This rod carries the piston of a blowtorch's air pump. Heights are from the seat on the piston's backing disc, with the piston at the bottom.

- Below the seat it passes a 2 mm disc with a 5.1 mm hole, a 1.5 mm leather cup, a 1 mm washer and an M5 locking nut 6.2 mm high. The pump's floor is at −12.8 mm.
- Above the seat the disc's sleeve, bored 6.2 mm, surrounds the rod for 18 mm. It ends the upstroke against the cap, 84.7 mm up.
- The cap's inner face is at 102.7 mm. The rod slides in its 6.2 mm hole.
- The knob has an M5 thread 11.5 mm deep. Its lower face lands on the cap at 105.2 mm.
- A 2 x 10 mm cross pin catches under the cap's inner face when the pump is parked. A quarter turn lines it up with the gate, a 2.5 x 11.5 mm slot through the cap. Once it is out, 80 mm of stroke remain.
- Push and pull up to 150 N.
- Oily air, some petrol vapour. 4,000 a year.

A 6 mm brass bar needs no turning on its sliding length, so I saw it from C360 stock and machine only the ends. It runs in the cap with 0.1 mm a side.

The lower end is turned to 5 mm for 12 mm. Disc, cup, washer and nut take 10.7 mm of that, and 0.8 mm remains above the pump's floor. The step from 6 to 5 mm seats on the disc. The upper shoulder is at 105.2 mm, where the knob sits, followed by 10 mm of M5.

The pin's hole is at 101.5 mm, which puts the pin 0.2 mm under the cap when parked, enough to turn freely. It is drilled 1.98 mm for a press fit.

The weakest section is the 3.9 mm relief under the knob: 150 N / 11.9 mm² = 13 MPa. Even with its upper end free over the full 105 mm, the rod would buckle only above 1 kN.

The model, in CadQuery:

```python
"""Pump rod, drawn from its seat on the backing disc.

BARREL_TOP and the names ending in _Z are heights from the pump's seat on the tank, 60.7 mm above that.
"""

import cadquery as cq

M5 = (5, 0.8)
EDGE = 0.5
BARREL_TOP = 42
STROKE = 80
CAP_TOP = 4.5
CAP_RECESS = 2
PIN_D = 2
PIN_HOLE = 1.98
PIN_PLAY = 0.2
ROD_D = 6
ROD_TOP = 10
ROD_END = 12
SLEEVE_L = 18
KNOB_Z = BARREL_TOP + CAP_TOP - CAP_RECESS
PIN_Z = BARREL_TOP - PIN_PLAY - PIN_D / 2
RISE = KNOB_Z - PIN_Z + PIN_D / 2 + STROKE  # out through the cap's gate, then the stroke
PISTON_Z = BARREL_TOP - SLEEVE_L - RISE
ROD_L = KNOB_Z - PISTON_Z


def relief(d, pitch):
    """Diameter and width of the groove in which an outside thread ends."""
    return round(d - 1.4 * pitch, 1), 2 if pitch <= 1 else 2.5


d, pitch = M5
root, width = relief(d, pitch)

pump_rod = (
    cq.Workplane("XY")
    .circle(ROD_D / 2)
    .extrude(ROD_L)
    # upper thread, from its relief at the shoulder to its chamfered tip
    .faces(">Z").workplane()
    .circle(root / 2)
    .extrude(width)
    .faces(">Z").workplane()
    .circle(d / 2)
    .extrude(ROD_TOP - width)
    .faces(">Z").edges()
    .chamfer(round(0.7 * pitch, 1))
    # lower end
    .faces("<Z").workplane()
    .circle(d / 2)
    .extrude(ROD_END)
    .faces("<Z").edges()
    .chamfer(EDGE)
)

# cross hole for the pin
pin_hole = (
    cq.Workplane("YZ", origin=(0, 0, PIN_Z - PISTON_Z))
    .circle(PIN_HOLE / 2)
    .extrude(ROD_D, both=True)
)

result = pump_rod.cut(pin_hole)
```
